- Output gear of a valve's drive, 60:1, swinging 180° and back.
- Datum: a 25 mm shoulder on the shaft (z = 0).
- Shaft: 19.97 mm, with a 6 x 6 x 18 key sunk 3.5 mm.
- Worm: hardened steel, single start, right-hand, lead 3.94 mm, lead angle 4.27°, pressure angle 14.5°. Its axis is 46 mm from the shaft's, at z = 16.
- Room: a cavity 80 mm across, from z = -1 to 25.
- A 6 x 16 mm stop pin must stand out 6 mm below the wheel, on 21 mm radius, opposite the key.
- The wheel must not creep along the shaft.
- Torque: 9 N m for the moment of seating the valve; less when throttling, which is most of its life.
- Greased, up to 60 °C. 300 a year.

Against a hard steel worm I choose aluminium bronze, which can bed in. The blank is turned, the keyway broached and the teeth hobbed.

Sixty teeth of module 1.25 give a 75.2 mm pitch circle and a 77.7 mm tip, with 1.1 mm of room all round. The 12 mm face is centred on the worm at z = 16. The teeth are cut straight through, with no throat. That makes the wheel's place along the shaft uncritical, but narrows the contact. At 9 N m the tooth force is 9 / 0.0376 = 240 N; I estimate 770 MPa until the teeth bed in, so wear is to be tested.

A 54 mm hub fills the 10 mm below the teeth. It leaves 3 mm of metal outside the stop pin's hole, and its radius is 9 mm below the tooth roots, so the hob runs out freely. An M5 set screw through the hub holds the wheel in place.

The model, in CadQuery:

```python
"""Worm wheel. Two or three teeth bear at a time, and bed in to the greased worm. They are hobbed straight through, with no throat"""

from math import acos, cos, degrees, pi, radians, sin, tan
import cadquery as cq

TIGHT = 0.02
SHAFT_D = 20
MODULE, TEETH, PRESSURE, HELIX, BACKLASH, GEAR_W = 1.25, 60, 14.5, 4.27, 0.1, 12
PITCH_R = MODULE * TEETH / 2 / cos(radians(HELIX))
HUB_D = 54
HUB_L = 10
KEY = 6
KEY_SUNK = 3.5
STOP_R, STOP_D, STOP_L, STOP_OUT = 21, 6, 16, 6


def gear_outline():
    """Involute teeth, one of them on the x axis."""
    angle = radians(PRESSURE) / cos(radians(HELIX))
    base, root, tip = PITCH_R * cos(angle), PITCH_R - 1.25 * MODULE, PITCH_R + MODULE
    half = lambda r: pi / 2 / TEETH - BACKLASH / 2 / PITCH_R + tan(angle) - angle - tan(acos(min(1, base / r))) + acos(min(1, base / r))
    at = lambda r, a: (r * cos(a), r * sin(a))
    outline = cq.Workplane("XY", origin=(0, 0, HUB_L)).moveTo(*at(root, -half(root)))
    for a in (2 * pi * k / TEETH for k in range(TEETH)):
        outline = (
            outline.threePointArc(at(PITCH_R, a - half(PITCH_R)), at(tip, a - half(tip)))
            .lineTo(*at(tip, a + half(tip)))
            .threePointArc(at(PITCH_R, a + half(PITCH_R)), at(root, a + half(root)))
            .lineTo(*at(root, a + 2 * pi / TEETH - half(root)))
        )
    return outline.close()


KEYWAY_TO = SHAFT_D / 2 + KEY - KEY_SUNK + 0.3

twist = degrees(GEAR_W / 2 * tan(radians(HELIX)) / PITCH_R)
teeth = gear_outline().twistExtrude(GEAR_W, 2 * twist).rotate((0, 0, 0), (0, 0, 1), -twist)
hub = cq.Workplane("XY").circle(HUB_D / 2).extrude(HUB_L)
shaft = cq.Workplane("XY").circle(SHAFT_D / 2).extrude(HUB_L + GEAR_W)
keyway = cq.Workplane("XY").box(KEYWAY_TO, KEY, HUB_L + GEAR_W, centered=(False, True, False))
stop = cq.Workplane("XY").center(-STOP_R, 0).circle((STOP_D - TIGHT) / 2).extrude(STOP_L - STOP_OUT + 2)
screw = cq.Workplane("XZ", origin=(0, HUB_D / 2, HUB_L / 2)).circle(5 / 2).extrude(HUB_D / 2)

result = teeth.union(hub).cut(shaft.union(keyway)).cut(stop).cut(screw)
```
